Two 6 x 15 x 5 mm ball bearings carry the shaft of a drone's rotor motor in one 15 mm bore, and this part keeps their outer rings 7.5 mm apart. It passes on the rotor's 46 N of thrust and a 15 N spring preload, and must not touch the inner rings, 8.9 mm across, which turn at up to 5,800 rpm. The yearly need is 1,800.

A plain tube does this job. I turn it from aluminium tube and face both ends, since its 7.5 mm length sets the bearings' spacing and its faces must be parallel.

The outside is 14.9 mm, so it slides into the 15 mm bore without force. The bore is 12.5 mm. That leaves a 1.2 mm wall, which bears on the outer rings alone and stands 1.8 mm clear of the inner rings all round.

Thrust and preload add up to 61 N on 52 mm² of section, or 1.2 MPa, so strength does not decide the wall or the material.

The part in FreeCAD (millimetres):

```python
"""Bearing sleeve."""

import FreeCAD as App
import Part
from FreeCAD import Vector

BASE_Z = 7.5
BEARING_D = 15
BEARING_W = 5
UPPER_BEARING_Z = 20
SLEEVE_BORE = 12.5
SLEEVE_LENGTH = UPPER_BEARING_Z - BASE_Z - BEARING_W
SLEEVE_OUTSIDE = BEARING_D - 0.1
diameter = SLEEVE_OUTSIDE
bore = SLEEVE_BORE
length = SLEEVE_LENGTH

part = Part.makeCylinder(diameter / 2, length)
part = part.cut(Part.makeCylinder(bore / 2, length))

result = part
Part.show(result)
```
